At the head of a mast's brace, a 30 mm square aluminium tube hangs on an M8 screw between two fork ears whose inner faces are 54 mm apart. The tube's middle is 6 mm to one side of the fork's middle. This part fills the wider gap, and another spacer, 5.8 mm long, fills the narrower one of 6 mm, so the tube can't wander along the screw, and the tube must still turn freely when the mast is folded by hand. Side forces are small, and there is no oil in the damp greenhouse. One is needed a year.

The wider gap is 27 + 6 − 15 = 18 mm. I make the spacer 17.8 mm long, which leaves 0.2 mm. With the 0.2 mm at the other spacer, 0.4 mm of play lets the tube turn.

Acetal slides on aluminium without oil and doesn't rust or swell much in damp air. A bore of 8.2 mm slips over the M8 screw. The outside is 20 mm, which gives a broad ring against the tube's flat side and still stays within its 30 mm width.

The part is turned from rod. Chamfers of 0.5 mm on all edges help the screw in and keep burrs off the sliding faces.

The part in build123d (millimetres):

```python
"""Long brace spacer."""

from functools import cache
from build123d import *

SIDES = (-1, 1)
PROFILE = 30
MAST_X = 294
GUSSET_T = 3
BRACE_X = 300
BRACE_TUBES = [(50, -20, 1015), (40, 820, 1865), (30, 1635, 2762)]


def outline(points, plane=Plane.XY):
    """A sketch through corners (u, v), or (u, v, radius) where they are round."""
    with BuildSketch(plane) as sketch:
        Polygon(*[p[:2] for p in points], align=None)
        for u, v, r in (p for p in points if len(p) == 3 and p[2]):
            fillet(sketch.vertices().sort_by_distance((u, v, 0))[0], r)
    return sketch.sketch


def corners(u, v, r=0):
    return [(u[0], v[0], r), (u[1], v[0], r), (u[1], v[1], r), (u[0], v[1], r)]


def turned(profile, mode=Mode.ADD):
    """Revolves (radius, z) corners about z."""
    revolve(outline(profile, Plane.XZ), Axis.Z, mode=mode)


def ring(inner, outer, z0, z1, edge=0, mode=Mode.ADD):
    """A ring between two radii, its edges chamfered."""
    if edge:
        turned([(inner, z0 + edge), (inner + edge, z0), (outer - edge, z0), (outer, z0 + edge),
                (outer, z1 - edge), (outer - edge, z1), (inner + edge, z1), (inner, z1 - edge)], mode)
    else:
        turned(corners((inner, outer), (z0, z1)), mode)


@cache
def make_brace_spacer(length):
    with BuildPart() as spacer:
        ring(4.1, 10, 0, length, 0.5)
    return spacer.part


gap = PROFILE - GUSSET_T
SPACERS = {s: gap - s * (BRACE_X - MAST_X) - BRACE_TUBES[2][0] / 2 - 0.2 for s in SIDES}

result = make_brace_spacer(SPACERS[-1])
```
